Each end of each tooth in a twelve-tooth stator needs a piece that guides the wire round the steel and keeps the coil in place, 24 to a motor and 2.4 million a year; r runs from the shaft's axis along the tooth and z from the stack's end. The tooth is 2.8 mm wide between r = 12.8 and 16.2, with 0.15 mm film along its sides and slot walls that stands 1.5 mm out of the stack, a hole of 0.8 by 1.6 mm at r = 17.4, and a 24 mm bore that must stay clear. The coil builds up 1.7 mm deep at r = 13 and 2.6 mm at r = 16, runs at up to 130 °C, and at the rear ends on two terminal pins, 0.35 mm square, at r = 12.47 and 1.7 mm each side, under a 0.8 mm wiring board that with 1.2 mm of resin must stay below z = 7.1; one more pin, at r = 16.53, keys the board.

The wire must turn over something smooth that stands higher than the film's ends. A saddle 1.9 mm high and as wide as the tooth does that, with its edges rounded to 0.3 mm.

Walls at both ends of the saddle keep the coil in. The inner one is 3.7 mm high and the outer one 4.7, since the coil reaches about 3.6 and 4.5 mm there. The board rests on the outer walls, and the 1 mm step leaves room under it for the wire wrapped on the pins. Board and resin then end at z = 6.7. Rebates 0.15 mm deep at the foot of both walls take the film's ends.

A flat peg, 0.08 mm wider than its hole, stops the piece from turning or dropping out while the coil is wound. The pin holes are round, 0.4 mm, so only a square pin's corners cut in. Both ends of the stack use the same moulding, though only the rear takes pins. Glass-filled PBT, rated V0, stands the heat and flows into walls under 1 mm.

CAD program (build123d, mm):

```python
"""Tooth insulator."""

import math
from build123d import *

TOOTH_W = 2.8
SLOT_TOP = 12.8
SLOT_FLOOR = 16.2
PEG_AT, PEG_SIZE, PEG_TIGHT, PEG_H, PEG_LEAD_IN = 17.4, (0.8, 1.6), 0.08, 1.5, 0.2
LINER_T = 0.15
LINER_PROUD = 1.5
SADDLE_H, SADDLE_R, FOOT_H, FOOT_W = 1.9, 0.3, 0.8, 3
INNER_WALL, OUTER_WALL = (12.1, 4.8, 3.7), (17, 6.4, 4.7)  # radius of the back, width, height
REBATE_H = LINER_PROUD + 0.1
PIN_HOLE_D = 0.4
PIN_L = 4
PIN_AT = 12.47
PIN_SIDE = 1.7
PIN_FOOT = 1.9
KEY_PIN_AT = 16.53
KEY_PIN_FOOT = 2.2
COIL_FROM = SLOT_TOP + LINER_T
COIL_TO = SLOT_FLOOR - LINER_T
UP = (Align.CENTER, Align.CENTER, Align.MIN)
DOWN = (Align.CENTER, Align.CENTER, Align.MAX)
TERMINALS = [(PIN_AT, -PIN_SIDE), (PIN_AT, PIN_SIDE)]


def rounded(corners, plane=Plane.XY):
    """A sketch through corners (x, y) or (x, y, radius)."""
    with BuildSketch(plane) as sketch:
        Polygon(*[c[:2] for c in corners], align=None)
        for x, y, radius in (c for c in corners if len(c) == 3):
            fillet(sketch.vertices().sort_by_distance((x, y, 0))[0], radius)
    return sketch.sketch


def insulator_wall(wall, foot, lap):
    """A wall with a round back and a flat face at x = foot, which steps over the liners' ends to x = lap."""
    radius, width, height = wall
    end = math.sqrt(radius**2 - width**2 / 4)
    with BuildPart() as part:
        with BuildSketch():
            with BuildLine():
                back = ThreePointArc((end, -width / 2), (radius, 0), (end, width / 2))
                Polyline(back @ 1, (lap, width / 2), (lap, -width / 2), back @ 0)
            make_face()
        extrude(amount=height, dir=(0, 0, 1))
        with Locations(((foot + lap) / 2, 0)):
            Box(LINER_T, width, REBATE_H, align=UP, mode=Mode.SUBTRACT)
    return part.part


def insulator_body():
    side, foot = TOOTH_W / 2, PEG_AT + PEG_SIZE[0] / 2
    with BuildPart() as body:
        # the saddle that the wire turns over stands between the liners' ends, which lap it
        extrude(rounded([(-side, 0), (side, 0), (side, SADDLE_H, SADDLE_R), (-side, SADDLE_H, SADDLE_R)], Plane.YZ.offset(SLOT_TOP)), amount=SLOT_FLOOR - SLOT_TOP)
        add([insulator_wall(INNER_WALL, SLOT_TOP, COIL_FROM), insulator_wall(OUTER_WALL, SLOT_FLOOR, COIL_TO)])
        with Locations(((SLOT_FLOOR + foot) / 2, 0)):
            Box(foot - SLOT_FLOOR, FOOT_W, FOOT_H, align=UP)
    return body.part


# its flat peg is a push fit in the stack, so that it can neither turn nor drop out
with BuildPart() as insulator:
    add(insulator_body())
    with Locations((PEG_AT, 0)):
        Box(PEG_SIZE[0], PEG_SIZE[1] + PEG_TIGHT, PEG_H, align=DOWN)
    chamfer(insulator.faces().sort_by(Axis.Z)[0].edges(), PEG_LEAD_IN)
    with Locations(*[(x, y, PIN_FOOT) for x, y in TERMINALS], (KEY_PIN_AT, 0, KEY_PIN_FOOT)):
        Cylinder(PIN_HOLE_D / 2, PIN_L, align=UP, mode=Mode.SUBTRACT)

result = insulator.part
```
